- Closes a rigid clear sample vessel that is spun in a centrifuge. Datum: the vessel's rim, z = 0, 29.3 mm across.
- Neck thread: 31 mm, pitch 2 mm, two starts, right hand, from z = −0.8 to −7.8.
- Bore: 27.2 mm at the rim, narrowing to 26.4 mm at z = −3, then nearly straight.
- Room: neighbours stand on 36 mm centres, and the rotor lid allows 5.5 mm above the rim.
- Up to 20 mL of sample leaves through the vessel's bottom during the spin, and air must replace it. In an angle rotor liquid can reach the rim, but a 10 mm circle on the axis stays dry.
- Opened and closed with gloved fingers, in two turns at most.
- Touches protein samples and 70% ethanol at 4 to 30 °C.
- A million are needed each year.

The seal and the air supply need separate places. A thin lip on the ceiling enters the bore with 0.2 mm interference on diameter. It is 4.3 mm long, so its end seals below the bore's 3 mm flare. The ceiling then stops on the rim and limits how far the lip goes in.

Air enters through a tapered pinhole, 0.4 mm wide inside and 1.3 mm from the axis, well within the dry circle. A vent at the rim could spill sample.

Medical polypropylene is soft enough for the 0.5 mm lip to follow a rigid bore, and it resists ethanol. The part is injection moulded on an unscrewing core, with its gate in a dimple at the top's centre.

The top is 1.5 mm thick. The mouth band is 35.4 mm across, which leaves 0.6 mm to a neighbour on 36 mm centres. Ninety upright ribs give gloved fingers a grip and lie along the mould's draw. With a 4 mm lead, the 7 mm of thread takes 1.75 turns.

CAD program (build123d, mm):

```python
"""Cap. z = 0 is its mouth; the vessel's rim, the brief's datum, meets the ceiling at z = 11.9."""

from math import atan, degrees, radians, tan
from build123d import *

LENGTH = 116
DRAFT = tan(radians(0.6))
LEAD_L, LEAD_W = 0.5, 0.2  # lead-in at mouths and plugs
TUBE_L = 67
BODY_H, BORE_D = 45, 25.6
FLOOR_T = 2
THREAD_D, PITCH, STARTS, TURNS = 31, 2, 2, 1.75  # cap thread to no standard, right hand
LEAD = PITCH * STARTS
THREAD_TOP = 44.2
THREAD_LOW = THREAD_TOP - TURNS * LEAD
FLANGE_H = 2.5
BODY_Z = TUBE_L + FLANGE_H
CAP_D, CAP_H, CAP_TOP_T = 35.4, 13.4, 1.5
SKIRT_D, CROWN_D, CROWN_R, BAND_H = 34.4, 34.1, 1.2, 1.3
RIBS, RIB_R, RIB_END_R, RIB_TOP = 90, 0.45, 0.3, 11.5
DIMPLE_D, DIMPLE_DEPTH, PIP_D = 3.5, 0.25, 1.2  # the gate
AIR_X, AIR_D, AIR_MOUTH_D = 1.3, 0.4, 0.6  # pinhole in the dimple lets air in; so near the axis it stays dry in any rotor
CAP_CLEAR = 0.4  # the mouth is this much wider than the thread
PLUG_L, PLUG_T, PLUG_R, PLUG_GRIP = 4.3, 0.5, 0.4, 0.2  # lip that seals in the bore, below the flare
CAP_Z = LENGTH - CAP_H
CEILING = CAP_H - CAP_TOP_T
CAP_THREAD_LOW = BODY_Z + THREAD_LOW - CAP_Z
STANDING = (Align.CENTER, Align.CENTER, Align.MIN)


def bore_r(z):
    """Radius of the vessel's bore below its flare; here z counts up from 45 mm below the rim."""
    return BORE_D / 2 + (z - FLOOR_T) * DRAFT


def make_cap_room():
    """The inside of the cap: mouth, thread, and the plug lip on the ceiling."""
    plug_r, plug_end = bore_r(BODY_H) + PLUG_GRIP / 2, CEILING - PLUG_L
    tip_r = plug_r - PLUG_L * DRAFT
    skirt_r = (THREAD_D + CAP_CLEAR) / 2
    with BuildPart() as room:
        with BuildSketch(Plane.XZ) as section:
            Polygon((0, 0), (skirt_r + LEAD_W, 0), (skirt_r, LEAD_L), (skirt_r - CAP_CLEAR / 4, CAP_THREAD_LOW - LEAD_W),
                    (THREAD_D / 2, CAP_THREAD_LOW), (THREAD_D / 2, CEILING), (plug_r, CEILING),
                    (tip_r + LEAD_L * DRAFT, plug_end + LEAD_L), (tip_r - LEAD_W, plug_end),
                    (tip_r - PLUG_T, plug_end), (tip_r - PLUG_T - PLUG_L * DRAFT, CEILING), (0, CEILING), align=None)
            _, lip_root, _, skirt_root = section.vertices().group_by(Axis.Y)[-1].sort_by(Axis.X)
            fillet([lip_root, skirt_root], PLUG_R)
        revolve(axis=Axis.Z)
    return room.part


lean = degrees(atan((SKIRT_D - CROWN_D) / 2 / (CAP_H - BAND_H)))
rib_l = RIB_TOP - BAND_H
with BuildPart() as rib:
    with BuildSketch(Plane.XZ) as section:
        Polygon((0, -RIB_R), (RIB_R, -RIB_R), (RIB_R - rib_l * DRAFT, rib_l), (0, rib_l), align=None)
        fillet(section.vertices().group_by(Axis.Y)[-1].sort_by(Axis.X)[-1], RIB_END_R)
    revolve(axis=Axis.Z)
with BuildPart() as cap:
    with BuildSketch(Plane.XZ) as section:
        Polygon((0, 0), (CAP_D / 2, 0), (CAP_D / 2, BAND_H), (SKIRT_D / 2, BAND_H), (CROWN_D / 2, CAP_H),
                (DIMPLE_D / 2, CAP_H), (PIP_D / 2 + DIMPLE_DEPTH, CAP_H - DIMPLE_DEPTH), (PIP_D / 2, CAP_H), (0, CAP_H), align=None)
        fillet(section.vertices().group_by(Axis.Y)[-1].sort_by(Axis.X)[-1], CROWN_R)
    revolve(axis=Axis.Z)
    with Locations((0, 0, BAND_H)), PolarLocations(SKIRT_D / 2, RIBS):
        add(Rot(0, -lean, 0) * rib.part)
    add(make_cap_room(), mode=Mode.SUBTRACT)
    with Locations((AIR_X, 0, CEILING)):
        Cone(AIR_D / 2, AIR_MOUTH_D / 2, CAP_TOP_T, align=STANDING, mode=Mode.SUBTRACT)

result = cap.part
```
